We need the driving gear for a robot's forearm roll, 400 a year. It sits on a 200 W servo motor: shaft 14 mm across and 30 mm long, with a 5 mm key and no thread in its end. It drives a hardened spur gear of module 1 with 64 teeth, 52 mm away, whose teeth lie 27 to 36 mm ahead of the motor's face. Motor and gear must go in and out together through a 44 mm hole. Peak torque is 1.9 N m, top speed 5,500 rpm, with frequent reversals, in semi-fluid grease.

Centre distance and module leave no choice of teeth: 2 × 52 − 64 = 40. The tips are then 42 mm across and pass the 44 mm hole with 1 mm to spare all round.

The mating teeth lie mostly beyond the shaft's end, so the gear is a sleeve 32 mm long with its teeth on the last 10 mm. Set 4.5 mm off the motor's face, it laps the other gear by 0.5 mm on each side and still grips 25.5 mm of shaft. The rest is a 28 mm hub.

With no thread in the shaft's end, an M4 set screw in the hub presses on the key and keeps the gear in place. The key takes the torque. Tooth force is only 1.9 / 0.020 = 95 N, so wear decides: 16MnCr5, hobbed, case-hardened at the teeth and ground in the bore.

The part in CadQuery (millimetres):

```python
"""Roll pinion. z = 0 is the hub's end, 4.5 ahead of the motor's face, and z points away from the motor."""

import math
import cadquery as cq

LEAD = 0.5  # lead-in chamfer
MOTOR_60_SHAFT, MOTOR_60_KEY = 14, 5
BACKLASH = {1: 0.06, 1.5: 0.09, 2: 0.035}  # taken off the thickness of each gear's teeth, by module
ROLL_MODULE = 1
ROLL_PINION_TEETH = 40
ROLL_PINION_D, ROLL_PINION_L, ROLL_PINION_W = ROLL_MODULE * (ROLL_PINION_TEETH + 2), 32, 10
ROLL_PINION_HUB = 28
ROLL_PINION_TAP, ROLL_PINION_TAP_DEPTH = 4, 6
KEY_TOP = MOTOR_60_SHAFT / 2 + 2  # from the axis to the back of a key (DIN 6885)


def polar(radius, angle):
    return radius * math.cos(math.radians(angle)), radius * math.sin(math.radians(angle))


def flank(module, teeth, radius):
    """Half the angle that an involute tooth takes up at that radius."""
    base, pressure = module * teeth / 2 * math.cos(math.radians(20)), math.radians(20)
    here = math.acos(min(base / radius, 1))
    return math.degrees((math.pi / 2 - BACKLASH[module] / module) / teeth + math.tan(pressure) - pressure - math.tan(here) + here)


def gear_outline(module, teeth, z):
    """Involute teeth, the first on +x."""
    pitch_r = module * teeth / 2
    root, tip, step = pitch_r - 1.25 * module, pitch_r + module, 360 / teeth
    involute = [(r, flank(module, teeth, r)) for r in (pitch_r + module * k for k in (-0.85, -0.45, 0, 0.5, 1))]
    side = [(root, involute[0][1] + math.degrees(0.22 * module / root))] + involute
    outline = cq.Workplane("XY", origin=(0, 0, z))
    for k in range(teeth):
        a = k * step
        rise = [polar(r, a - half) for r, half in side]
        fall = [polar(r, a + half) for r, half in side[::-1]]
        outline = outline.lineTo(*rise[0]) if k else outline.moveTo(*rise[0])
        outline = (
            outline.spline(rise[1:], includeCurrent=True)
            .threePointArc(polar(tip, a), fall[0])
            .spline(fall[1:], includeCurrent=True)
        )
    return outline.close()


bore_r, hub_r, tip_r = MOTOR_60_SHAFT / 2, ROLL_PINION_HUB / 2, ROLL_PINION_D / 2
shoulder = ROLL_PINION_L - ROLL_PINION_W

pinion = (
    cq.Workplane("XZ")
    .moveTo(bore_r + LEAD, 0)
    .lineTo(hub_r - LEAD, 0)
    .lineTo(hub_r, LEAD)
    .lineTo(hub_r, shoulder - 1)
    .tangentArcPoint((1, 1))
    .lineTo(tip_r - 0.3, shoulder)
    .lineTo(tip_r, shoulder + 0.3)
    .lineTo(tip_r, ROLL_PINION_L - 0.3)
    .lineTo(tip_r - 0.3, ROLL_PINION_L)
    .lineTo(bore_r + LEAD, ROLL_PINION_L)
    .lineTo(bore_r, ROLL_PINION_L - LEAD)
    .lineTo(bore_r, LEAD)
    .close()
    .revolve(360, (0, 0, 0), (0, 1, 0))
)

teeth = gear_outline(ROLL_MODULE, ROLL_PINION_TEETH, -1).extrude(ROLL_PINION_L + 2)
pinion = pinion.intersect(teeth)

keyway = cq.Workplane("XY").box(KEY_TOP + 0.3, MOTOR_60_KEY, ROLL_PINION_L, centered=(False, True, False))
pinion = pinion.cut(keyway)

# tapped hole from the hub's side into the keyway
tap = cq.Workplane("YZ", origin=(hub_r, 0, 11)).circle(ROLL_PINION_TAP / 2).extrude(-ROLL_PINION_TAP_DEPTH)
pinion = pinion.cut(tap)

result = pinion
```
